The inboard bearing of a transfer cart's drive wheel hangs from a short beam between two cross beams, whose facing sides are 460 mm apart. Taking the beam's wheel-side face as datum, the wheel runs 10 mm outboard, the bearing's 50 mm wide foot block lies with its centre 25 mm inboard at mid-length, and a gearbox case begins 115 mm inboard and rises 13 mm above the block's top; the deck's underside is 200 mm above that top, and the beam is welded to it. The bearing pushes up with 24 kN at worst, from wheel load and torque peak together, and 80 beams a year are needed for indoor use.

The bearing has to sit close to the wheel, so its load can't pass through the middle of a wide beam. On a 100 mm wide beam it acts 25 mm off centre and twists it with 24 kN × 25 mm = 600 N m. An open channel would be soft against that, so I choose a closed S235 hollow section, 200 x 100 x 10.

The 200 mm depth spans exactly from foot block to deck. The 100 mm width leaves 15 mm to the gearbox case. Bending over 460 mm gives only 2.8 kN m / 262,000 mm³ = 11 MPa, so the space and the level of the bearing set this size, not strength.

It is sawn square to 460 mm and welded between the cross beams, with no other machining.

The model, in build123d:

```python
"""Wheel beam. The origin is at its centre, 50 mm inboard of the wheel-side face; X points up in the cart, and the length lies along Z."""

from build123d import *

BEAM_H = 200
WHEEL_BEAM_L, WHEEL_BEAM_W, WHEEL_BEAM_T, WHEEL_BEAM_R = 460, 100, 10, 15

with BuildPart() as beam:
    with BuildSketch():
        RectangleRounded(BEAM_H, WHEEL_BEAM_W, WHEEL_BEAM_R)
        RectangleRounded(BEAM_H - 2 * WHEEL_BEAM_T, WHEEL_BEAM_W - 2 * WHEEL_BEAM_T, WHEEL_BEAM_R - WHEEL_BEAM_T, mode=Mode.SUBTRACT)
    extrude(amount=WHEEL_BEAM_L / 2, both=True)

result = beam.part
```
